Four of these parts join two 6 mm discs into a guard cage round a laser sensor that looks out in all directions from a vehicle's mast. The discs are 87 mm apart and have 4.5 mm holes on a 124 mm circle; the sensor between them is 103 mm across and 72 mm high. Whatever stands between the discs casts a blind strip, so it should be slim. A person may push the upper disc sideways with 100 N. The cage stands in rain and sun. With four to a vehicle, the shop makes 400 a year.

Blind angle and thread pull in opposite directions. A rod 8 mm thick on a 62 mm radius hides 2 × asin(4 / 62) = 7.4°. A 6 mm rod would hide 5.5°, but leave only 1 mm of wall round an M4 thread. I take 8 mm, with 2 mm of wall.

Strength is ample. Each rod takes 25 N and bends between its fixed ends with 25 × 43.5 = 1090 Nmm. At the threaded ends that is 1090 / 47 mm³ = 23 MPa.

The rods are cut from bright 6061-T6 bar, faced to 87 mm and tapped M4 at both ends, 9 mm deep. A 12 mm screw through a 6 mm disc uses 6 mm of that. The faces must be square, because they hold the cage upright. Between sensor and rod 6.5 mm stay free. Powder coating protects the bar outdoors.

The model, in build123d:

```python
"""Cage rod."""

from build123d import *

PITCH = {3: 0.5, 4: 0.7, 5: 0.8, 6: 1, 8: 1.25, 10: 1.5}
MAST_TOP = 816
HEAD_T = 10
POST_H = 35
CAGE_T = 6
CAGE_TOP = 960
ROD_D = 8
ROD_THREAD = 9
CAGE_Z = MAST_TOP + HEAD_T + POST_H
ROD_L = CAGE_TOP - CAGE_Z - 2 * CAGE_T
UP = (Align.CENTER, Align.CENTER, Align.MIN)


def rod(diameter, z0, z1, at=((0, 0),), mode=Mode.ADD):
    with Locations(*[(x, y, min(z0, z1)) for x, y in at]):
        Cylinder(diameter / 2, abs(z1 - z0), align=UP, mode=mode)


def drill(diameter, z0, z1, at=((0, 0),)):
    rod(diameter, z0, z1, at, Mode.SUBTRACT)


def tap(thread, z, depth, at=((0, 0),)):
    """Blind tapped holes from z, over the depth (negative: downward), with the core hole two pitches deeper."""
    drill(thread, z, z + depth, at)
    drill(round(thread - PITCH[thread] + 0.01, 1), z, z + depth + 2 * PITCH[thread] * depth / abs(depth), at)


with BuildPart() as bar:
    rod(ROD_D, 0, ROD_L)
    tap(4, 0, ROD_THREAD)
    tap(4, ROD_L, -ROD_THREAD)

result = bar.part
```
